In a toy frog, a turning cam opens the mouth through this sliding piece. Heights are from the cam's shaft: the cam's top rises and falls between 9 and 15 mm, and its point of contact wanders 3 mm to either side. A fixed wooden guide with a 7.5 mm bore runs from 22 to 47 mm. Above it lies the flat underside of the upper jaw, at 48.5 mm when shut, which tilts by up to 10° as it is lifted. The jaw's weight is about 0.5 N here, but a child pressing on the lip adds 170 N. When the jaw is held open and the toy turned over, the piece must neither fall out nor jam the mouth open. 50,000 a year, in rooms damp or dry.

The length follows from the shut mouth: 48.5 − 9 = 39.5 mm. The stem is 7 mm, which leaves 0.5 mm of play for wood that swells. The 170 N gives 170/38.5 = 4.4 MPa along the grain. At mid-lift the cam bears 3 mm off the axis, and the 170 × 3 = 510 N·mm bends the stem, which adds 510/33.7 = 15 MPa. Together that is about 20 MPa, still well within the 50 or so at which dry beech crushes. It is turned from rod and waxed, since paint would bind in the bore.

A bare stem would reach only 3.5 mm to each side, hardly more than the cam's 3 mm of wander. A foot of 11 mm keeps a flat 5 mm to each side after its 0.5 mm chamfer.

The foot also makes the piece captive, as it can't enter the bore. At 5 mm thick, its top stands at 20 mm at full lift, 2 mm under the guide. That is free running, but only 2 mm of overtravel when the toy is turned over.

The upper end is a half ball, so it touches the jaw cleanly at every tilt.

The part in CadQuery (millimetres):

```python
"""Lifter, foot down. Z = 0 is the underside of the foot, which rides 9 to 15 mm above the cam's shaft."""

import cadquery as cq

LIFTER_D, LIFTER_L = 7, 39.5
FOOT_D, FOOT_T = 11, 5  # the lifter's foot spans the cam's throw, and stops under the guide 2 mm past full lift
CHAMFER = 0.5

foot = cq.Workplane("XY").circle(FOOT_D / 2).extrude(FOOT_T).faces("|Z").edges().chamfer(CHAMFER)

stem = (
    cq.Workplane("XZ")
    .moveTo(0, FOOT_T)
    .lineTo(LIFTER_D / 2, FOOT_T)
    .lineTo(LIFTER_D / 2, LIFTER_L - LIFTER_D / 2)
    .tangentArcPoint((0, LIFTER_L), relative=False)
    .close()
    .revolve(360, (0, 0, 0), (0, 1, 0))
)

result = foot.union(stem)
```
